- Turns a potentiometer with a servo's output shaft, so that the angle is read without play.
- Datum: the shaft's end face, on its axis.
- Shaft side: a steel socket with round ends, 4.4 x 3.0 mm and 2 mm deep.
- Potentiometer side: a brass blade 2 mm wide and 1.2 mm thick, which enters 1.85 mm from the open end.
- Both are pushed together by hand force at assembly, along the axis.
- Load: only the potentiometer's friction, over 188° of swing in both directions.
- Some gear grease may reach it.
- 50,000 a year.

Any clearance here becomes an error in the measured angle, so the piece must be tight on both neighbours and still go together by hand. Acetal is springy, slides well and stands grease, and a part this small is moulded.

It is 4.5 mm long in the 4.4 mm socket, so its round ends grip. Across, it is 2.9 mm in 3.0 mm, which leaves its sides room to bend. The slot is 1.1 mm wide for the 1.2 mm blade: the 0.9 mm sides spring outward and hold the blade. The slot is 2.2 mm long, so the blade's edges stay free, and along the slot the two axes may lie up to 0.1 mm apart. Across it there is no such room: sides and blade fill the socket, 0.9 + 1.2 + 0.9 = 3.0 mm. As the shaft turns, any offset comes to lie across the slot too and pushes the potentiometer's shaft sideways, so the potentiometer must be set in line with the output shaft when it is fixed.

Chamfers of 0.2 mm lead it into the socket and the blade into the slot. It is 2 mm high and fills the socket's depth.

The model, in CadQuery:

```python
"""Sensor coupling. Its ends are tight in the output gear's socket, and its sides spring on the potentiometer's blade, so that the feedback has no play."""

import cadquery as cq

socket_w, socket_l, socket_depth = 3, 4.4, 2  # for the sensor coupling
coupling_press, coupling_slot_l, coupling_chamfer = 0.1, 2.2, 0.2
blade_t = 1.2

coupling = (
    cq.Workplane("XY")
    .slot2D(socket_l + coupling_press, socket_w - coupling_press)
    .extrude(socket_depth)
    .faces(">Z")
    .edges()
    .chamfer(coupling_chamfer)
)
blade_slot = (
    cq.Workplane("XY")
    .rect(coupling_slot_l, blade_t - coupling_press)
    .extrude(socket_depth)
)
coupling = (
    coupling.cut(blade_slot)
    .faces("<Z")
    .wires(cq.selectors.LengthNthSelector(0))
    .edges()
    .chamfer(coupling_chamfer)
)

result = coupling
```
